Two fibre plugs, with axes 6.25 mm apart, have to be held as a pair and released from their port by one thumb with at most 15 N. Taking the front shoulder of the plugs as datum, each offers a 3.9 x 3.4 mm neck up to a second shoulder at 3.3 mm, then a collar 3.7 high and, from 5.0 mm, a 5.6 mm round boot. Each plug's latch tip lies 3.1 to 4.5 mm ahead of the datum with its top 6.0 above the axis, and takes about 2.5 N to push down 2.5 mm; the port's face is 5.2 ahead and must not be touched. The pair may be 13 mm wide, works indoors, needs flame-retardant material, and 400,000 are wanted a year.

One thumb has to reach two small latches, so a lever 10 mm wide grows from the clip and hangs over both tips. It is V-0 nylon, 0.5 mm thick. Rooted straight in the roof, its 8 mm arm would strain 1.5 × 0.5 × 2.5 / 8² = 2.9%; a bow of 0.8 mm radius behind the roof adds bending length and roughly halves that. A 1 mm bead stiffens the tip. With two latches at 2.5 N and the lever's own spring, I estimate 8 N at the thumb, still to be tested.

The body is 3.15 mm long and 12.4 wide. It presses down over the necks, with 0.04 mm of play, and hooks on each side snap 0.35 mm under them. The middle wall is split by 0.75 mm, so each inner hook can give way, but not both at once: a leg that bends 0.35 mm at its hook, 3.44 mm below the roof, swings 0.35 × (1 + 1.5 × 1.08 / 3.44) = 0.51 mm at its tip, and two would need about 1.0 mm. So the clip is snapped over one neck, then over the other. The outer legs strain about 5% in that one snap.

I mould it along the plugs' axis: the bays and hooks keep one section, and the lever rises steadily so that it draws.

The part in CadQuery (millimetres):

```python
"""Duplex clip.

y runs rearward from the clip's front face, which sits 0.1 behind the plugs' front shoulder, where the 3.2 long neck begins.
z = 0 is the height of the plugs' axes.
"""

import math

import cadquery as cq

PITCH = 6.25
DRAFT = 0.5
NECK_W = 3.9
NECK_H = 3.4
NECK_L = 3.2
CLIP_W, CLIP_TOP, CLIP_LOW, CLIP_R = 12.4, 2.55, -2.8, 0.5
HOOK, SPLIT_W, BAY_PLAY, END_PLAY = 0.37, 0.75, 0.02, 0.05
CLIP_L = NECK_L - END_PLAY
LEVER_W, LEVER_L, LEVER_RISE, BEAD_D = 10.0, 8.0, 19, 1.0
LEVER_T = 0.5
BOW_R, BOW_OUT = 0.8, 0.7  # the lever springs from a bow behind the roof, to bear the full stroke
BOW = (CLIP_L + BOW_OUT, CLIP_TOP - 0.2 + BOW_R)  # its centre in the clip, as (y, z)


def polar(centre, radius, angle):
    """The point (y, z) at a radius and angle from a centre."""
    a = math.radians(angle)
    return (centre[0] + radius * math.cos(a), centre[1] + radius * math.sin(a))


def on_bow(angle, out=0):
    """A point (y, z) of the lever's middle line, or out from it: -90 is the bow's foot, 0 its rear."""
    return polar(BOW, BOW_R + out, angle)


LEVER_FOOT = (CLIP_L, on_bow(-90)[1])
LEVER_TIP = polar(on_bow(90 - LEVER_RISE), LEVER_L, 180 - LEVER_RISE)
BEAD = polar(LEVER_TIP, (BEAD_D - LEVER_T) / 2, 90 - LEVER_RISE)

half, high = NECK_W / 2 + BAY_PLAY, NECK_H / 2 + BAY_PLAY
hook = [(half, high), (half, -high), (half - HOOK, -high), (half - HOOK, -high - 0.2), (half, CLIP_LOW)]

profile = cq.Sketch().rect(CLIP_W, CLIP_TOP - CLIP_LOW).vertices().fillet(CLIP_R)
clip = (
    cq.Workplane("XZ", origin=(0, CLIP_L, (CLIP_TOP + CLIP_LOW) / 2))
    .placeSketch(profile)
    .extrude(CLIP_L, taper=DRAFT)
)

# Two bays, open below, with a hook on each side under the plug's neck; the middle wall is split so that its hooks spring too
bay = cq.Workplane("XZ").polyline([(-x, z) for x, z in hook] + hook[::-1]).close().extrude(-CLIP_L)
split = (
    cq.Workplane("XZ", origin=(0, 0, CLIP_LOW))
    .slot2D(2 * (high - CLIP_LOW), SPLIT_W, 90)
    .extrude(-CLIP_L)
)
clip = (
    clip.cut(bay.translate((-PITCH / 2, 0, 0)))
    .cut(bay.translate((PITCH / 2, 0, 0)))
    .cut(split)
)

# Thumb lever over both latches, with a bead along its tip; pressed right down, it stays behind the port
t = LEVER_T / 2
foot_y, foot_z = LEVER_FOOT[0] - LEVER_T, LEVER_FOOT[1]
lever = (
    cq.Workplane("YZ")
    .moveTo(foot_y, foot_z - t)
    .lineTo(*on_bow(-90, t))
    .threePointArc(on_bow(0, t), on_bow(90 - LEVER_RISE, t))
    # The bead is twice as thick as the lever, so the upper face points at its centre
    .lineTo(*polar(BEAD, BEAD_D / 2, -LEVER_RISE))
    .threePointArc(polar(BEAD, BEAD_D / 2, 135 - LEVER_RISE), polar(BEAD, BEAD_D / 2, 270 - LEVER_RISE))
    .lineTo(*on_bow(90 - LEVER_RISE, -t))
    .threePointArc(on_bow(0, -t), on_bow(-90, -t))
    .lineTo(foot_y, foot_z + t)
    .threePointArc((foot_y - t, foot_z), (foot_y, foot_z - t))
    .close()
    .extrude(LEVER_W / 2, both=True)
)

result = (
    clip.union(lever)
    .edges("|X")
    .edges(cq.selectors.NearestToPointSelector((0, CLIP_L, LEVER_FOOT[1] - LEVER_T / 2)))
    .fillet(0.3)
)
```
